Sliding core of a closed luer valve: a female hub pushes it back to open the flow, and a rubber bellows returns it. Heights are from the outlet's end, valve shut.

- The hub's rim, 4.3 to 6.7 mm across, arrives at 2.6 mm and pushes with up to 25 N. Travel 4.3 mm.
- Housing: bore 2.40 mm from 3.8 mm up, 2.43 mm at 9.0 mm; stop face at 9.3 mm with two windows, 4.55 to 7.0 mm across, parted by 3.2 mm bridges; chamber 7.9 mm above.
- Front: carries a TPE seal 1.9 mm across, which ends at 2.0 mm.
- O-ring 1.4 × 0.6 mm seals in the bore.
- Bellows: cuff 6.4 mm outside, 1.8 mm high, with an inner bead, seated at 10.6 mm; folds 3.4 mm inside. Its rear membrane, underside at 24.0 mm, has a 3.6 mm slit to be opened.
- Liquid passes from the slit to just behind the front seal, and the bellows' inside joins that path.
- 5,000,000 a year.

Medical polypropylene slides well on the housing and bonds to the TPE seal. Injection moulding makes the whole slider in one piece.

Two arms pass through the windows to meet the hub's rim. They thin to 0.65 mm at their ends, where both together have about 6.4 mm²; 25 N gives 4 MPa.

The stem has a 0.7 mm nose for the seal, two 0.8 mm ports and the O-ring's groove. The groove's floor is 1.44 mm across, for 20% squeeze. A 2.34 mm collar in front keeps the ring central, and a cone leads the ring over it. The stem's bore is only 0.8 mm here, which leaves 0.31 mm of wall under the groove.

The base holds the bellows' cuff in a groove 1.2 mm wide, with two vents that let air out as the cuff goes in.

The rear tube ends 0.5 mm short of the membrane. Its nose narrows from 2.6 to 2.15 mm to part the slit. Two side slots join the bellows' inside to the flow and end 3.4 mm short of the tip, so the slit grips a whole tube.

The part in OpenSCAD (millimetres):

```openscad
// Actuator.

$fn = 96;

DRAFT_ANGLE = 0.75;
DRAFT = tan(DRAFT_ANGLE);
PLAY = 0.2;  // running clearance of the mouldings
RIM_Z = 2.6;
BORE_D = 2.4;
WEB_TOP = 9.3;
NOSE_D = 0.7;
NOSE_Z = 1.0;
STEM_Z = 2.0;
STEM_D = 1.9;
PORT_D = 0.8;
PORT_Z = 3.0;
WAY_D = 0.8;
WAY_MID_D = 1.05;
WAY_TOP_D = 1.55;
RING_Z = 4.15;  // the sliding seal's groove, 72% full
RING_TOP = 4.95;
GUIDE_D = BORE_D - PLAY;
LAND_D = BORE_D - 0.06;  // the collar in front of the groove keeps the seal in the middle of its bore
BASE_TOP = 10.6;
BASE_D = 7.6;
GATE_FLAT_R = 3.4;
GATE_FLAT_H = 0.9;
GROOVE_IN = 4.0;
GROOVE_OUT = 6.4;
GROOVE_TOP = 12.4;
GROOVE_LEAD = 0.7;
VENT_D = 0.6;
ARM_IN = 4.95;
ARM_OUT = 6.6;
ARM_GAP = 3.6;
PIERCER_D = 2.6;
PIERCER_END_D = 2.15;
PIERCER_TOP = 23.5;
PIERCER_NOSE = 1.5;
SLOT_W = 0.8;  // the slots end short of the nose, so that the slit grips a whole tube
SLOT_Z = 13.0;
SLOT_TOP = 20.1;
RING_CORD = 0.6;
RING_SQUEEZE = 0.2;
BASE_Z = WEB_TOP;  // the base lands on the web, so that the spring doesn't crush the tip seal
RING_SEAT_D = BORE_D - 2 * RING_CORD * (1 - RING_SQUEEZE);

arm_l = BASE_Z - RIM_Z;
way_z = PORT_Z - PORT_D / 2 - 0.05;
stem_root = [GUIDE_D / 2 + 0.03, BASE_Z];
piercer_root = [PIERCER_D / 2 + DRAFT * (PIERCER_TOP - PIERCER_NOSE - GROOVE_TOP), GROOVE_TOP + 0.2];
eps = 0.01;

// The arc that rounds corner p, on the way from a to b
function fillet(a, p, b, r, steps = 16) =
    let (
        u = (a - p) / norm(a - p),
        v = (b - p) / norm(b - p),
        half = acos(u * v) / 2,
        centre = p + (u + v) / norm(u + v) * r / sin(half),
        from = p + u * r / tan(half) - centre,
        to = p + v * r / tan(half) - centre,
        sweep = 180 - 2 * half
    )
    [for (i = [0 : steps])
        centre + (from * sin(sweep * (1 - i / steps)) + to * sin(sweep * i / steps)) / sin(sweep)];

// The two arms: a ring, parted by a gap
module arms() {
    taper = DRAFT * arm_l;
    difference() {
        rotate_extrude()
            polygon([
                [ARM_IN / 2 + taper, RIM_Z], [ARM_OUT / 2 - taper, RIM_Z],
                [ARM_OUT / 2, BASE_Z], [ARM_OUT / 2, BASE_Z + eps],
                [ARM_IN / 2, BASE_Z + eps], [ARM_IN / 2, BASE_Z]
            ]);
        rotate([90, 0, 0])
            linear_extrude(2 * ARM_OUT, center = true)
                polygon([
                    [-ARM_GAP / 2 - taper, RIM_Z - eps], [ARM_GAP / 2 + taper, RIM_Z - eps],
                    [ARM_GAP / 2 + taper, RIM_Z], [ARM_GAP / 2, BASE_Z],
                    [ARM_GAP / 2, BASE_Z + 2 * eps], [-ARM_GAP / 2, BASE_Z + 2 * eps],
                    [-ARM_GAP / 2, BASE_Z], [-ARM_GAP / 2 - taper, RIM_Z]
                ]);
    }
}

// Nose, stem, base and piercer
module core() {
    rotate_extrude()
        polygon(concat(
            [
                [0, NOSE_Z], [NOSE_D / 2, NOSE_Z], [NOSE_D / 2, STEM_Z], [STEM_D / 2, STEM_Z], [STEM_D / 2, RING_Z - 0.75],
                [LAND_D / 2, RING_Z - 0.35], [LAND_D / 2, RING_Z],  // a cone leads the sliding seal over its collar
                [RING_SEAT_D / 2, RING_Z], [RING_SEAT_D / 2, RING_TOP],  // groove of the sliding seal
                [GUIDE_D / 2, RING_TOP]
            ],
            fillet([GUIDE_D / 2, RING_TOP], stem_root, [BASE_D / 2, BASE_Z], 0.25),
            [
                [BASE_D / 2, BASE_Z], [BASE_D / 2, GROOVE_TOP],
                [GROOVE_OUT / 2 + 0.2, GROOVE_TOP], [GROOVE_OUT / 2, GROOVE_TOP - GROOVE_LEAD], [GROOVE_OUT / 2, BASE_TOP],  // groove of the cuff
                [GROOVE_IN / 2, BASE_TOP], [GROOVE_IN / 2, GROOVE_TOP - GROOVE_LEAD]  // a cone leads its bead on
            ],
            fillet([GROOVE_IN / 2, GROOVE_TOP - GROOVE_LEAD], piercer_root, [PIERCER_D / 2, PIERCER_TOP - PIERCER_NOSE], 0.25),
            [
                [PIERCER_D / 2, PIERCER_TOP - PIERCER_NOSE], [PIERCER_END_D / 2, PIERCER_TOP],
                [WAY_TOP_D / 2, PIERCER_TOP], [WAY_MID_D / 2, RING_TOP + 1.1],  // the bore steps down under the seal
                [WAY_D / 2 + 0.015, RING_TOP + 0.6], [WAY_D / 2, way_z], [0, way_z]
            ]
        ));
}

difference() {
    union() {
        arms();
        core();
    }

    rotate([90, 0, 0])
        linear_extrude(2 * PIERCER_D, center = true) {
            // side ports
            translate([0, PORT_Z])
                circle(d = PORT_D);
            // draw-back slots
            hull()
                for (z = [SLOT_Z + SLOT_W / 2, SLOT_TOP - SLOT_W / 2])
                    translate([0, z])
                        circle(d = SLOT_W);
        }

    // Vents on the dry side of the bead, which let the air out as the cuff goes in
    for (side = [-1, 1])
        translate([0, side * (GROOVE_IN + GROOVE_OUT) / 4, BASE_Z - eps])
            cylinder(d = VENT_D, h = BASE_TOP - BASE_Z + 2 * eps);

    // Gate flat on the base, which keeps the gate's stub off the chamber's wall
    translate([GATE_FLAT_R, -BASE_D / 2, BASE_Z - eps])
        cube([BASE_D / 2, BASE_D, GATE_FLAT_H + eps]);
}
```
